On a reach truck two fork bars hang from a cross shaft and slide 50 mm each way along it. One hanger at each end joins the bars to the shaft. This is the left one; 100 a year.

Measured from the shaft's axis, in mm:

- Shaft: 50 across. A bronze bush, 58 outside and 20 long, runs on it and needs grease.
- Fork bars, weldable steel: front faces 60 behind the axis. The upper bar lies 77 to 177 below it, the lower 384 to 484.
- Fork hooks slide along the upper bar. They rise 27 above it and come to 2 behind the plane of its front face.
- The mast's parts end 82 ahead.
- Load on this hanger, with 1,400 kg on the forks: 7.5 kN down and 13 kN to the rear at the shaft.
- Its share at the lower bar: the forks push the bar's bottom edge forward with 11.5 kN, and a slide pad ahead of the bar, 404 below the axis, pushes back with 13 kN.

A flat plate can do this, because the large forces lie in its plane. It is cut from 20 mm S355, as thick as the bush is long, and welded to both bars.

The largest moment is where the upper weld ends, 95 mm below the axis. There 13 kN × 95 mm = 1.2 kN m acts on a section 104 mm deep, about 34 MPa. The highest stress is where the lower weld begins, 384 mm below the axis. There 11.5 kN × 100 mm − 13 kN × 20 mm = 0.9 kN m acts on a section only 66 mm deep, about 61 MPa. S355 of this thickness yields at 345 MPa. The eye keeps about 18 mm of steel round the bush at its thinnest, and its front edge stays inside 50 mm, well short of the mast.

The rear edge is straight along the bars. Above the upper weld it leans forward, so that the fork hooks slide past behind it. Toward the lower bar the plate tapers to 45 mm.

The 58 mm hole is bored after cutting, since a cut edge is too rough to press a bush into. An M6 thread from the top edge down to the bush takes a grease nipple.

CAD program (build123d, mm):

```python
"""Left hanger, seen from its side: x to the rear, y up, z through the plate. The shaft's axis is at PIVOT."""

from build123d import *

CARRIAGE_T = 20
PIVOT = (1600, 520)
BUSH_D = 58
SHIFT_Z = 300
FLOAT_SLEEVE = (20, CARRIAGE_T + 0.4, 6)
FLOAT = 2
FORK_BAR_Y = 1660


def across(y):
    """The level plane (x, z) at a height y, with its normal down."""
    return Plane.XZ.offset(-y)


def outline(corners, on=Plane.XY):
    """A sketch through corners (u, v) or (u, v, radius)."""
    with BuildSketch(on) as sketch:
        with BuildLine():
            Polyline([c[:2] for c in corners], close=True)
        make_face()
        for u, v, r in (c for c in corners if len(c) > 2):
            fillet(sketch.vertices().sort_by_distance((u, v))[0], r)
    return sketch.sketch


def discs(d, places=((0, 0),), on=Plane.XY):
    with BuildSketch(on) as sketch:
        with Locations(*places):
            Circle(d / 2)
    return sketch.sketch


def cut(sketch, depth=None):
    """Cuts a sketch through all, or to a depth along its normal."""
    extrude(sketch, depth or 4000, both=not depth, mode=Mode.SUBTRACT)


s = -1

y, z = PIVOT
with BuildPart() as p:
    extrude(outline([(y + 15, 60, 10), (FORK_BAR_Y, 60), (FORK_BAR_Y, 425), (y + 50, z + 50, 48), (y - 48, z + 50, 48), (y - 40, 260, 40)]), CARRIAGE_T)
    cut(discs(BUSH_D, [PIVOT]))
    cut(discs(6, [(y + 2, CARRIAGE_T / 2)], across(z)), -60)  # grease nipple
    if s > 0:
        cut(discs(FLOAT_SLEEVE[0] + 2 * FLOAT, [(y, SHIFT_Z)]))

result = p.part
```
